Please draw the pin that joins a motor crank to its coupler in a wheel lift. The datum is the crank's rear face.

The crank is 20 mm thick and has a reamed 10 mm hole. Beyond it come a 1 mm bush flange and the 4 mm coupler, which swings on a polymer bush of 10.05 mm bore, good for 80 MPa. The pin goes in from the rear before the crank goes on the motor's shaft, and must come out again for service, once the crank is off.

Behind the crank a fixed bracket lies only 3.5 mm away, and the pin sweeps past it. The coupler normally pulls or pushes with about 1 kN, and with 3 kN if the lift jams at mid stroke. No grease; 500 a year.

With 3.5 mm behind the crank, a screw head is out of the question. The pin has a flat head, 15 mm across and 1.5 mm thick, which passes the bracket with 2 mm to spare.

The shank is 9.97 mm. It slides into the crank and runs freely in the bush. In a jam, 3 kN acts 3 mm in front of the crank, which bends the pin to 3,000 x 3 / 97 = 93 MPa. The coupler backs the bush over 4 mm only, not behind its flange, so the bush sees 3,000 / (10 x 4) = 75 MPa, just under its 80.

A DIN 6799 clip keeps the pin in at the front and comes off for service. Its groove, 8 mm in diameter and 1.1 mm wide, starts 25.2 mm from the head, leaving the coupler 0.2 mm of play. A land of 1.8 mm beyond it backs the clip, and a chamfer leads the pin in.

Stainless 303 turns cleanly from bar in one piece and stays free of rust without grease or plating, which would change the fit.

CAD program (OpenSCAD, mm):

```openscad
// Crank pin.

$fn = 96;

LINK_THICK = 4;
LINK_GAP = 1;
PIN_D = 10;
CRANK_THICK = 20;
PIN_HEAD = [15, 1.5];  // diameter, thickness
// DIN 6799 8
PIN_GROOVE_D = 8;
PIN_GROOVE = 1.1;
PIN_LAND = 1.8;
PIN_PLAY = 0.2;  // under the clip

through = CRANK_THICK;
pin_groove = through + LINK_GAP + LINK_THICK + PIN_PLAY;
r = PIN_D / 2 - 0.015;
end = pin_groove + PIN_GROOVE + PIN_LAND;
chamfer = 0.4;

// z = 0 is under the head; the pin passes the crank, then a link.
module pin_section() {
    head = PIN_HEAD[0] / 2;
    polygon([
        [0, -PIN_HEAD[1]],
        [head, -PIN_HEAD[1]],
        [head, 0],
        [r, 0],
        [r, end - chamfer],
        [r - chamfer, end],
        [0, end]
    ]);
}

rotate_extrude()
    difference() {
        pin_section();
        // groove for the clip
        translate([PIN_GROOVE_D / 2, pin_groove])
            square([(PIN_D + 2 - PIN_GROOVE_D) / 2, PIN_GROOVE]);
    }
```
